- Push button that locks a plug-in wing or tail panel to a drone: released by a finger, catching by itself when the panel slides on.
- Datum: axis of the panel's locking pin; z is the button's travel, upward to the finger.
- Pin: 5 mm, stainless steel, cone-tipped, with a groove 2.6 mm across and 7 mm wide, from 2.35 mm on the bush's side of the well's axis to 4.65 mm beyond it.
- Guide: round well of 9.4 mm, square to the pin.
- Bush: 7 mm outside, round the pin, ending 2.15 mm from the well's axis. It is bonded in place.
- Spring below: 5.5 mm outside, pushes up, fitted length 5.6 mm, lower end at z -9.5.
- Finger face at z 9.3.
- Load: 40 N along the pin.
- Rain and dust, bare fingers.
- 400 a year.

A 9 mm round slider in a round well is bar work: turned, then notched and cross-drilled. Aluminium, anodised, slides well and doesn't rust.

The pin passes a 6 mm cross hole whose centre lies 1.6 mm above the pin's axis. At rest the hole's lower edge stands at z -1.4, in the groove, and overlaps the 2.5 mm pin radius by 1.1 mm. Pressed by 1.6 mm, hole and pin are concentric, with 0.5 mm free all round. A pull on the panel brings the groove's flat shoulder against the button's round side, so they touch along a line only 1.1 mm long. There 40 N gives 36 N/mm and, for steel on aluminium at a radius of 4.5 mm, a peak contact pressure of about 380 MPa. 6061-T6 starts to yield under such a line at about 1.67 x 276 = 460 MPa, so it holds, by a factor of 1.2.

A flat notch, 8.6 mm high, takes the end of the 7 mm bush. The difference is exactly the 1.6 mm of travel, so the bush stops the button both ways and keeps it from turning, with no extra part. A pocket 6 mm wide and 1.6 mm deep centres the spring.

The model, in CadQuery:

```python
"""Latch button. The pin passes its cross hole; the spring lifts the hole's edge into the pin's groove. z = 0 is the pin's axis."""

import cadquery as cq

BUTTON_D = 9
BUTTON_TOP = 9.3
BUTTON_FOOT = -5.5
BUTTON_FLAT = 2
BUTTON_HOLE, BUTTON_OFFSET, BUTTON_TRAVEL = 6, 1.6, 1.6  # it catches by 1.1, and lets go with 0.5 to spare all round
BUSH_D = 7
SPRING_D = 5.5
SPRING_POCKET = 1.6

radius, pocket = BUTTON_D / 2, SPRING_D / 2 + 0.25
button = (
    cq.Workplane("XZ")
    .polyline([
        (0, BUTTON_FOOT + SPRING_POCKET), (pocket, BUTTON_FOOT + SPRING_POCKET), (pocket, BUTTON_FOOT), (radius - 0.4, BUTTON_FOOT),
        (radius, BUTTON_FOOT + 0.4), (radius, BUTTON_TOP - 0.6), (radius - 0.6, BUTTON_TOP), (0, BUTTON_TOP),
    ])
    .close()
    .revolve(360, (0, 0, 0), (0, 1, 0))
)

# the bush reaches into this notch: it stops the button both ways and keeps it from turning
notch = (
    cq.Workplane("XY")
    .box(radius + 1 - BUTTON_FLAT, 12, BUSH_D + BUTTON_TRAVEL, centered=False)
    .translate((-radius - 1, -6, -BUSH_D / 2))
)
cross_hole = cq.Workplane("YZ", origin=(0, 0, BUTTON_OFFSET)).circle(BUTTON_HOLE / 2).extrude(6, both=True)

result = button.cut(notch).cut(cross_hole)
```
